A polycarbonate pipette holder has to stay on a smooth, undrilled shelf for years at 5 to 40 °C, and this part fixes it there. Measured from the middle of the shelf's front edge, the holder's flat tab reaches 41 mm back at its left rear corner, 47 mm at the middle and 37 mm at 35 mm to the right; its sides lie 43 mm out at the left and 42 mm at the right. Ahead of about 24 mm its underside is mostly hollow. Pads at the shelf's edge keep the tab 0.5 mm above the shelf, and the holder tips about that edge with a steady 66 N·mm. A snag may also pull up with 10 N, 22 mm ahead of the edge. The user fits it by hand, without tools. 10,000 are needed a year.

Double-sided acrylic foam tape needs no tools and evens out small gaps. At 0.5 mm thick it matches the pads. Under steady pull it creeps, so I hold the average below 1.7 kPa, which calls for area far from the edge.

The strip is 83 mm long and 21.5 mm deep and starts 24 mm behind the edge, so its centre lies at 34 mm. It pulls 66 / 34 = 1.9 N on about 1460 mm² of bond: 1.3 kPa. The snag gives about 0.12 MPa at the front edge, against roughly 0.5 MPa short-term. Creep at 40 °C still needs a test.

The front edge is straight. The rear follows the tab, with a 27 mm radius at the right and a nearly square corner at the left, so the user can see which way round it goes. The outline is all lines and arcs, with 1 mm radii at the sharp corners, and suits a steel-rule die.

CAD program (FreeCAD, mm):

```python
"""Adhesive strip, as it lies on the shelf: x to the right, y to the back, z up.

The origin is on the shelf's top, 24 mm behind the middle of its front edge.
"""

import math

import FreeCAD as App
import Part
from FreeCAD import Vector

STRIP = [(-42, 0, 1), (41, 0, 1), (31, 21.5, 27), (-5, 21.5, 100), (-41, 16, 1)]
STRIP_T = 0.5


def rounded_polygon(corners):
    """Closed wire through (x, y, radius) corners, each rounded by its radius."""
    points = [Vector(x, y, 0) for x, y, r in corners]
    arcs = []
    for i, (x, y, r) in enumerate(corners):
        p = points[i]
        to_prev = (points[i - 1] - p).normalize()
        to_next = (points[(i + 1) % len(points)] - p).normalize()
        half = to_prev.getAngle(to_next) / 2
        setback = r / math.tan(half)
        inward = (to_prev + to_next).normalize()
        start = p + to_prev * setback
        middle = p + inward * (r / math.sin(half) - r)
        end = p + to_next * setback
        arcs.append((start, middle, end))

    edges = []
    for i, (start, middle, end) in enumerate(arcs):
        next_start = arcs[(i + 1) % len(arcs)][0]
        edges.append(Part.Arc(start, middle, end).toShape())
        edges.append(Part.LineSegment(end, next_start).toShape())
    return Part.Wire(edges)


strip = Part.Face(rounded_polygon(STRIP)).extrude(Vector(0, 0, STRIP_T))

result = strip
Part.show(result)
```
